Inside a hand-cranked tilt drive, this wheel takes the motion of a four-start worm and passes it to a shaft at 7.5:1. The right-hand worm has a normal module of 1.5 (5.01 mm axial pitch), a 20° pressure angle in its axial section, a 20° lead angle and a 20.5 mm outside diameter; its axis crosses the wheel's at right angles, 32.7 mm away, opposite the wheel's middle. The shaft is 20 mm across with a seat for a 6 × 6 × 18 mm parallel key, and the wheel is held endways between a 26 mm shoulder and a bearing washer 20 mm further on. It turns in grease in a 52 mm bore. The worm's torque is limited to 10 Nm, at hand speed. Yearly need: 40.

Four starts and 7.5:1 call for 30 teeth. The worm slides hard on them under grease, so the wheel is aluminium bronze, CuAl10, against a steel worm. Ignoring losses, 10 Nm at the worm becomes 75 Nm here, or 3.1 kN at the 23.9 mm pitch radius.

To spread that load, the 14 mm wide teeth are throated: they wrap round the worm instead of touching it at one point. They are milled after turning, with 0.15 mm of backlash. The outside diameter is 50.9 mm, which leaves about 0.5 mm all round in the bore.

Hubs of 32 mm bring the length to 20 mm, so the shoulder and washer clamp the hubs and stay clear of the teeth. The 6 mm keyway is broached right through and leaves about 9 mm of bronze under the teeth.

The model, in build123d:

```python
"""Reduction wheel."""

import math
from collections import namedtuple
from build123d import *

Turned = namedtuple("Turned", "outside inside grooves", defaults=((), ()))  # (radius, z) outlines; grooves as (root diameter, z, width)


def polar(r, angle, *z):
    return (r * math.cos(math.radians(angle)), r * math.sin(math.radians(angle)), *z)


def tan(angle):
    return math.tan(math.radians(angle))


def steps(z, *rungs, edge=0.5):
    """Outline of a stepped shaft from (diameter, end) rungs, with its edges broken; of a bore, if edge is negative."""
    points, sizes = [], [None, *(d for d, _ in rungs), None]
    for before, (d, end), after in zip(sizes, rungs, sizes[2:]):
        first, last = (edge * bool(d and (other is None or (d - other) / edge > 2)) for other in (before, after))
        points += [(d / 2 - first, z), (d / 2, z + abs(first)), (d / 2, end - abs(last)), (d / 2 - last, end)]
        z = end
    return list(dict.fromkeys(points))


class WormPair:
    """A right-hand worm and its throated wheel, 20 degrees."""

    def __init__(self, module, starts, teeth, helix, length, face, shift=0, backlash=0.2):
        self.module, self.starts, self.teeth, self.helix, self.length, self.face = module, starts, teeth, helix, length, face
        self.shift, self.backlash, self.ratio = shift, backlash, starts / teeth
        self.lead = math.pi * module * starts / math.cos(math.radians(helix))
        self.worm_r, self.wheel_r = self.lead / tan(helix) / math.tau, self.lead / self.ratio / math.tau
        self.centres = self.worm_r + self.wheel_r + shift * module
        self.worm_d, self.wheel_d = 2 * (self.worm_r + module), 2 * (self.wheel_r + (1 + shift) * module)
        self.depth = 2.25 * module
        self.root_width = self.lead / starts / 2 - 2.5 * module * tan(20)


INPUT_GEAR = WormPair(1.5, 4, 30, 20, 34, 14, backlash=0.15)
INCLINE = 20


def spin(points, mode=Mode.ADD):
    with BuildSketch(Plane.XZ) as section:
        with BuildLine():
            Polyline(*points, close=True)
        make_face()
    revolve(section.sketch, Axis.Z, mode=mode)


def turn(shape):
    (_, z0), (_, z1) = shape.outside[0], shape.outside[-1]
    spin([(0, z0), *shape.outside, (0, z1)])
    if shape.inside:
        spin([(0, shape.inside[0][1]), *shape.inside, (0, shape.inside[-1][1])], Mode.SUBTRACT)
    for d, z, width in shape.grooves:
        spin([(d / 2, z), (d, z), (d, z + width), (d / 2, z + width)], Mode.SUBTRACT)


def cut_teeth(pair, z, first=0, count=None):
    """The throated gaps that the worm sweeps out of its wheel, whose middle plane is z; the first gap points along that angle."""
    reach, rim = pair.worm_r + 1.25 * pair.module, pair.wheel_d / 2 + 0.3

    def flank(r, h, side):
        angles = []
        for a in (k / 500 for k in range(-250, 251)):
            from_worm = math.hypot(pair.centres - r * math.cos(a), h)
            if from_worm < reach + 1e-6:
                thread = (pair.lead / pair.starts / 2 + pair.backlash) / 2 - (from_worm - pair.worm_r) * tan(20)
                angles.append(side * a + (thread - side * (r * math.sin(a) - pair.lead * math.asin(h / from_worm) / math.tau)) / pair.wheel_r)
        return polar(r, first + side * math.degrees(max(angles)), z + h)

    sections = []
    for h in (k * (pair.face + 0.5) / 6 for k in range(-3, 4)):
        root = pair.centres - math.sqrt(reach**2 - h**2)
        left, right = ([flank(root + share * (rim - root), h, side) for share in (0, 0.1, 0.3, 0.65, 1)] for side in (-1, 1))
        flanks = [Edge.make_spline(points, parameters=[0, 1, 2, 3, 4]) for points in (left, right)]
        sections.append(Wire([flanks[0], Edge.make_line(left[-1], right[-1]), flanks[1], Edge.make_line(right[0], left[0])]))
    gap = Solid.make_loft(sections)
    add([Rot(0, 0, 360 * k / pair.teeth) * gap for k in range(count or pair.teeth)], mode=Mode.SUBTRACT)


REDUCER = Turned(steps(-10, (32, -INPUT_GEAR.face / 2), (INPUT_GEAR.wheel_d, INPUT_GEAR.face / 2), (32, 10), edge=0.1), steps(-10, (20, 10), edge=-0.5))
REDUCER_KEYWAY = (6, 12.8)

with BuildPart() as wheel:
    turn(REDUCER)
    cut_teeth(INPUT_GEAR, 0, INCLINE)
    Box(REDUCER_KEYWAY[1], REDUCER_KEYWAY[0], 30, align=(Align.MIN, Align.CENTER, Align.CENTER), mode=Mode.SUBTRACT)

result = wheel.part
```
